Each robot wrist has two cross shafts, 15 mm thick, each with a mitre gear inside and a spur gear outside. Make one holder that serves both; a shaft and its bearings should go in as a bench-built unit.

Datum is the housing's seat, outward positive. The housing has a 40 mm bore, a 63 mm recess round it 8 mm deep, and three M5 threads on a 50 mm circle. The spur gear's hub starts at +8, its 84 mm teeth at +10. The shaft's inner shoulder, 18 mm across, stands at -36. Bearings are 15 x 28 x 7 mm.

In one place the holder is also the wrist's pivot. There the housing's support ends at -13, a lip seal for 40 mm runs at -15 to -21, and a 40 x 62 x 12 mm bearing sits at -21 to -33, loaded with up to 2.5 kN.

Yearly quantity: 3,000.

The pivot's bearing and seal want a 40 mm journal, and the housing has the same bore, so one outside diameter serves both places. I turn the cartridge from C45 with both bearing seats, so the shaft's two bearings line up. The pivot seal's track is hardened and ground with the journal.

The two bearings sit at the very ends, 37 mm apart between centres, which steadies a shaft with a gear overhung at each end. Between them the bore narrows to 24 mm and gives each a shoulder.

As a pivot it stands out of the housing, with the load 14 mm from the support: 2.5 kN x 14 mm = 35 N m, and about 6 MPa in a 40 x 24 mm tube.

The 62 mm flange is 8 mm thick and fills the recess. Its three screw heads are sunk 5 mm, so they finish flush, 2 mm under the spur gear's teeth. The nose tapers to 38.5 mm to enter the pivot bearing.

The part in CadQuery (millimetres):

```python
"""Cartridge. Its z points outward, and the housing's seat, the brief's datum, lies at z = 66."""

import cadquery as cq

LEAD_IN = 0.5  # chamfer on bores, spigots and shaft ends
CLEARANCE = 5.5  # M5
COUNTERBORE = 9.5  # M5

CHEEK_FLOOR = 74
CARTRIDGE_SEAT = 66

# (diameter, z) along the steps of the turned piece
outside = [
    (38.5, 30),
    (40 - 0.01, 32),
    (40 - 0.01, CARTRIDGE_SEAT),
    (62 - 2 * LEAD_IN, CARTRIDGE_SEAT),
    (62, CARTRIDGE_SEAT + LEAD_IN),
    (62, CHEEK_FLOOR - LEAD_IN),
    (62 - 2 * LEAD_IN, CHEEK_FLOOR),
]
inside = [
    (28 + 2 * LEAD_IN, 30),
    (28, 30 + LEAD_IN),
    (28, 37),
    (24 + 2 * LEAD_IN, 37),
    (24, 37 + LEAD_IN),
    (24, CHEEK_FLOOR - 7 - LEAD_IN),
    (24 + 2 * LEAD_IN, CHEEK_FLOOR - 7),
    (28, CHEEK_FLOOR - 7),
    (28, CHEEK_FLOOR - LEAD_IN),
    (28 + 2 * LEAD_IN, CHEEK_FLOOR),
]

cartridge = (
    cq.Workplane("XZ")
    .polyline([(d / 2, z) for d, z in outside + inside[::-1]])
    .close()
    .revolve(360, (0, 0), (0, 1))
)

# ISO 4762 screws, with their heads on the level seat
cartridge = (
    cartridge.faces(">Z")
    .workplane(origin=(0, 0, CHEEK_FLOOR))
    .polarArray(50 / 2, 30, 360, 3)
    .cboreHole(CLEARANCE, COUNTERBORE, CHEEK_FLOOR - (CARTRIDGE_SEAT + 3))
)

result = cartridge
```
